Enamelled wire must not touch the sharp end faces of a motor's core. Each motor needs this piece at both ends: 20,000 a year.
- Core face: 27 teeth, 4.7 mm wide, on a yoke of radius 28 to 32. Three 1.6 mm holes lie at radius 29.9, at 0, 160 and 200 degrees, on tooth centre lines.
- A fixed flange of radius 29 passes through the middle at one end.
- Coils fill each tooth from radius 32.3 to 47 and rise up to 2.5 mm over the piece. They must not slip inward or outward.
- Slot liners stand 1.5 mm out of the core.
- Magnets turn at radius 50, and a turning wall lies 7 mm from the core's back face.
- At the front, a sensor plate rests 5 mm above the core. Its inner foot, at radius 30.2 to 31.6, reaches down to 3.5 mm above the core. Its tongues, 4.5 mm wide, drop between teeth near radius 48.
- The winding may reach 130 °C, where the drive cuts the current back.

The three peg holes lie evenly about the 0 degree line, so a piece turned over fits the other end. One mould therefore serves both.

Glass-filled PA6 insulates, stands the winding's heat and moulds in thin sections. The plate is 1.5 mm thick, level with the liners' ends, and follows the yoke and each tooth. Its bore radius of 29.1 clears the flange.

Two walls on every tooth hold the coil. The outer guard, radius 47.8 to 48.8, is 6.4 mm wide and 5 mm high: 1 mm above the fullest part of the winding, yet 2 mm short of the turning wall. Neighbouring guards leave about 4.8 mm between them for the sensor plate's tongues. The inner post, at radius 30.1 to 31.6, is 3.5 mm high, because the coil is thinner there and the sensor plate's foot stands on it at the front.

Guards, posts and the three pegs, 2 mm long, have 1 degree of draft, and all lie along the mould's pull.

The part in FreeCAD (millimetres):

```python
"""End insulator."""

import math
import FreeCAD as App
import Part
from FreeCAD import Vector

SLOTS = 27
TOOTH_W = 4.7
SLOT_FLOOR = 32
TOOTH_PITCH = 360 / SLOTS
YOKE_R = 29.9  # the pegs lie behind a tooth's root, where the flux has parted to both sides
PEG_TEETH = (0, 12, 15)  # one of each phase
PEG_D = 1.4
INSULATOR_T = 1.5
INSULATOR_BORE_R = 29.1
GUARD = (47.8, 48.8, 6.4, 5)  # from, to, width, height
POST = (30.1, 31.6, 4.4, 3.5)
PLASTIC_DRAFT = 1


def polar(radius, angle):
    return radius * math.cos(math.radians(angle)), radius * math.sin(math.radians(angle))


def drafted_block(start, end, width, height):
    inset = height * math.tan(math.radians(PLASTIC_DRAFT))
    # a wedge narrows along y, so it is stood up along z
    wedge = Part.makeWedge(
        start, 0, -width / 2, -width / 2 + inset, start + inset,
        end, height, width / 2, width / 2 - inset, end - inset,
    )
    return wedge.rotated(Vector(0, 0, 0), Vector(1, 0, 0), 90)


PEG_PLACES = [polar(YOKE_R, tooth * TOOTH_PITCH) for tooth in PEG_TEETH]

tooth = Part.makeBox(
    GUARD[0] + 0.5 - POST[0], TOOTH_W, INSULATOR_T, Vector(POST[0], -TOOTH_W / 2, 0)
)
tooth = tooth.multiFuse([drafted_block(*GUARD), drafted_block(*POST)]).removeSplitter()

insulator = Part.makeCylinder(SLOT_FLOOR - 0.1, INSULATOR_T).cut(
    Part.makeCylinder(INSULATOR_BORE_R, INSULATOR_T)
)
teeth = [
    tooth.rotated(Vector(0, 0, 0), Vector(0, 0, 1), i * TOOTH_PITCH) for i in range(SLOTS)
]
peg_end_r = PEG_D / 2 - 2 * math.tan(math.radians(PLASTIC_DRAFT))
pegs = [
    Part.makeCone(PEG_D / 2, peg_end_r, 2, Vector(x, y, 0), Vector(0, 0, -1))
    for x, y in PEG_PLACES
]

result = insulator.multiFuse(teeth + pegs).removeSplitter()
Part.show(result)
```
